Design a small block that holds a vertical lead screw's thrust bearing down on a router carriage. One is needed a year, for a room at 20 to 40 °C.

Measure from the carriage deck's top, on the screw's axis. The ball bearing is 15.875 mm across and 4.98 mm high and stands on the deck. Above it a lock nut turns with the screw, 12.8 mm over its corners and 5.5 mm high. M4 threads lie below the deck at y ±13 mm. One takes a screw and the other a threaded rod, and both are tightened on top of your block.

A gusset's foot ends at x −12.5 mm and screw heads begin at x 15.7 mm. When the router's head pushes down, the screw pulls up on the bearing: 90 N at feed speed, 310 N at a stall.

The pull is upward, so the block is a bridge over the bearing, held at both ends. It is routed from 12.7 mm HDPE board with its underside up, and the bearing's seat is bored in the same set-up.

The seat is 0.08 mm smaller than the bearing, a press fit, and 4.98 mm deep. Above it a 13.5 mm hole clears the lock nut, which ends 2.2 mm below the block's top. The shoulder between the two has 53 mm², so 310 N presses with 6 MPa.

Between screws 26 mm apart the bending moment is 310 x 26 / 4 = 2.0 N m. At the axis only about 8 mm of the 24 mm width is left beside the seat, and the stress there is about 9 MPa. HDPE carries that for the length of a stall.

The 24 mm width leaves 0.5 mm to the gusset. The length is 36 mm.

CAD program (CadQuery, mm):

```python
"""Lift bearing block. Holds the lift screw's thrust bearing down on the deck"""

import cadquery as cq

DOWN = "<Z"
SIDES = (-1, 1)
PLATE = 12.7
LEAD_IN = 0.5  # at the mouth of each seat
M2, M3, M4, M6 = 2, 3, 4, 6
ST29 = 2.9
ST35 = 3.5
CLEAR = {M2: 2.2, ST29: 3.2, M3: 3.4, ST35: 3.8, M4: 4.5, M6: 6.6}
PRESS = 0.08
BEARING_D, BEARING_W = 15.875, 4.98
SEAT_D = BEARING_D - PRESS
NUT_ROOM_D = 13.5  # clears a lock nut and leaves a shoulder for the outer ring
LIFT_BLOCK_W = 24
NUT_BLOCK_D = 36
NUT_BLOCK_SCREW = 13


def bearing_seat(plate, out):
    """A seat for an R4 bearing in one face of a plate, and the way through for its lock nut."""
    return (
        plate.faces(out)
        .workplane(origin=(0, 0, 0))
        .cboreHole(NUT_ROOM_D, SEAT_D, BEARING_W)
        .faces(out)
        .edges("%CIRCLE")
        .chamfer(LEAD_IN)
    )


block = cq.Workplane("XY").box(LIFT_BLOCK_W, NUT_BLOCK_D, PLATE, centered=(True, True, False))
block = bearing_seat(block, DOWN)
block = (
    block.faces(DOWN)
    .workplane(origin=(0, 0, 0))
    .pushPoints([(0, side * NUT_BLOCK_SCREW) for side in SIDES])
    .hole(CLEAR[M4])
)

result = block
```
